Two flat bars hang from a powered leg joint, and only one of them is driven. Your part joins them, so up to 60 N m has to cross it. 80 a year.

Datum: the part's centre, midway between the bars, on the line below the joint axis. The bars' inner faces are 54 mm apart and their edges lie 32 mm in front and behind. Each has countersunk M5 holes 18 mm in front and behind.

An 8 mm stop rod with a 4.3 mm cross hole hangs vertically, 32 mm in front, and must be pinned here. A flat cable about 19 mm wide passes down through the middle, centred about 7 mm to the outer side. On half of them, a 10 mm cuff rod runs fore and aft at mid-height, 11 mm to the inner side; the therapist slides it and locks it by hand, from the front, clear of the bars.

With holes in three directions, this is a milled block of 6061-T6, 26 mm high and 54 mm wide to fill the gap between the bars.

Two M5 threads on each side, 36 mm apart, carry the torque: 60 N m / 0.036 m = 1.67 kN a screw, about 117 MPa on its stress area. On the inner side these holes open into the cuff rod's bore, so screws may enter no more than 10.9 mm.

In front, a nose 46 mm wide runs out to 60 mm, well past the bars' edges. An M6 thread in its inner side, 54 mm forward, takes the clamp lever, whose handle then clears the bar. The cuff rod slides in a 10.2 mm bore through nose and body.

The stop rod has an 8.2 mm hole. An M4 screw from the nose passes through its cross hole. The first 14 mm of that screw hole is opened to 4.5 mm, so only the inner part is threaded.

The cable's opening is 25 x 18 mm, with rounded corners.

CAD program (FreeCAD, mm):

```python
"""Fork block."""

import FreeCAD as App
import Part
from FreeCAD import Vector

X, Y, Z = Vector(1, 0, 0), Vector(0, 1, 0), Vector(0, 0, 1)
BOTH = (1, -1)
PITCH = {3: 0.5, 4: 0.7, 5: 0.8, 6: 1, 8: 1.25, 10: 1.5, 12: 1.75}  # ISO 261
TAP_DRILL = {3: 2.5, 4: 3.3, 5: 4.2, 6: 5, 8: 6.8, 10: 8.5}
CLEAR = {3: 3.4, 4: 4.5, 5: 5.5, 6: 6.6, 8: 9, 10: 11}  # ISO 273, medium
DRUM_HALF = 18
CHEEK_T = 8
CHEEK_X = DRUM_HALF + CHEEK_T
BAR_X = CHEEK_X + 1
LINK_HALF = 32
FORK_H = 26
FORK_SCREW_Y = 18
FORK_NOSE = -60
FORK_LEVER_Y = -54
BLOCK_W = 46
STOP_ROD_D = 8
STOP_ROD_Y = -32
ROD_D = 10
ROD_X = -11


def bore(part, points, way, d, depth):
    for p in points:
        part = part.cut(Part.makeCylinder(d / 2, depth, Vector(*p), way))
    return part


def tapped(part, points, way, d, depth):
    """A blind thread, drilled three pitches deeper."""
    part = bore(part, points, way, d, depth)
    return bore(part, points, way, TAP_DRILL[d], depth + 3 * PITCH[d])


def about(half, middle=0):
    return middle - half, middle + half


def rounded(points, radii, height):
    """A closed outline with one radius for each corner, extruded evenly about XY."""
    corners = [Vector(x, y, -height / 2) for x, y in points]
    solid = Part.Face(Part.makePolygon(corners + corners[:1])).extrude(Z * height)
    for (x, y), radius in zip(points, radii):
        middle = Vector(x, y, 0)
        edges = [e for e in solid.Edges if e.CenterOfMass.distanceToPoint(middle) < 0.001]
        solid = solid.makeFillet(radius, edges)
    return solid


half = [(BLOCK_W / 2, FORK_NOSE), (BLOCK_W / 2, -LINK_HALF - 6), (BAR_X, -LINK_HALF + 2), (BAR_X, 25)]
block = rounded(half + [(-x, y) for x, y in half[::-1]], (2, 7, 2, 2, 2, 2, 7, 2), FORK_H)

# way for the cable
way = Part.makeBox(25, 18, 2 * FORK_H, Vector(8 - 25 / 2, -5 - 18 / 2, -FORK_H))
way = way.makeFillet(4.5, [e for e in way.Edges if e.BoundBox.ZLength > FORK_H])
block = block.cut(way)

block = bore(block, [(0, STOP_ROD_Y, FORK_H / 2)], -Z, STOP_ROD_D + 0.2, FORK_H)
block = bore(block, [(0, FORK_NOSE, 0)], Y, 4, STOP_ROD_Y - FORK_NOSE)  # a screw pins the stop rod
block = bore(block, [(0, FORK_NOSE, 0)], Y, CLEAR[4], 14)
block = bore(block, [(ROD_X, FORK_NOSE, 0)], Y, ROD_D + 0.2, LINK_HALF - FORK_NOSE)
block = bore(block, [(-BLOCK_W / 2, FORK_LEVER_Y, 0)], X, 6, BLOCK_W / 2 + ROD_X)
for s in BOTH:
    block = tapped(block, [(s * BAR_X, y, 0) for y in about(FORK_SCREW_Y)], X * -s, 5, 12)

result = block.removeSplitter()
Part.show(result)
```
